- Presses a ferrule onto a plastic tube, to seal it in a check valve's outlet.
- Datum: the base of the outlet's threaded spigot, z = 0.
- Spigot: PFA, M14 x 1, threaded from z = 2 to its coned mouth at z = 9.
- Ferrule: 9 mm across; its flat back is at z = 12 when the joint is made.
- Tube: 6.35 mm across, leaving along the axis.
- The nut must not touch the spigot's base before the ferrule is tight.
- Tightened with a spanner, 1 1/4 turns past finger tight.
- Resist solvent may drip on it. 300 a year.

The nut has to press hard on a small ferrule through a thin end, and take a spanner, so I make it in 316L. It also stands the solvent, and a steel thread on PFA doesn't gall. It is turned from 19 mm hexagon bar in two chuckings, so the flats need no milling.

The bore has three steps. M14 x 1 runs 10 mm deep, a 13 mm bore goes on to 11.5 mm, and a 6.6 mm hole passes the tube. The floor at 11.5 mm meets the ferrule's back while the nut's mouth is still 0.5 mm above the spigot's base, so the force goes into the ferrule.

That leaves an end wall of 1.5 mm and a total length of 13 mm. The wall round the thread is 2.5 mm at the flats. The outer corners are chamfered.

The model, in build123d:

```python
"""Hex nut; z = 0 is its mouth, 0.5 mm above the spigot's base when the joint is made."""

from build123d import *

FINE = 1
TUBE = 6.35
JOINT = 14
SPIGOT = 9
HEX_NUT_AF = 19
HEX_NUT_L = 13
NUT_GAP = 0.5
FERRULE_BACK = 3
CUT = Mode.SUBTRACT
UP = (Align.CENTER, Align.CENTER, Align.MIN)


def rod(d, z0, z1, mode=Mode.ADD):
    with Locations((0, 0, min(z0, z1))):
        Cylinder(d / 2, abs(z1 - z0), align=UP, mode=mode)


def hexagon(af, z0, z1):
    with BuildSketch(Plane.XY.offset(z0)) as section:
        RegularPolygon(af / 2, 6, major_radius=False)
    extrude(section.sketch, z1 - z0)


def turned(*points, mode=Mode.ADD):
    """Revolves an outline of (diameter, z) about z."""
    with BuildSketch(Plane.XZ) as section:
        Polygon(*[(d / 2, z) for d, z in points], align=None)
    revolve(section.sketch, Axis.Z, mode=mode)


NUT_DEPTH = SPIGOT + FERRULE_BACK - NUT_GAP
NUT_THREAD, NUT_HOLE = NUT_DEPTH - 1.5 * FINE, TUBE + 0.25


def nut_bore():
    rod(JOINT, 0, NUT_THREAD, CUT)
    rod(JOINT - FINE, 0, NUT_DEPTH, CUT)
    Hole(NUT_HOLE / 2)


with BuildPart() as p:
    hexagon(HEX_NUT_AF, 0, HEX_NUT_L)
    turned((HEX_NUT_AF - 0.5, HEX_NUT_L), (HEX_NUT_AF + 6.5, HEX_NUT_L - 2), (HEX_NUT_AF + 6.5, HEX_NUT_L), mode=CUT)
    nut_bore()

result = p.part
```
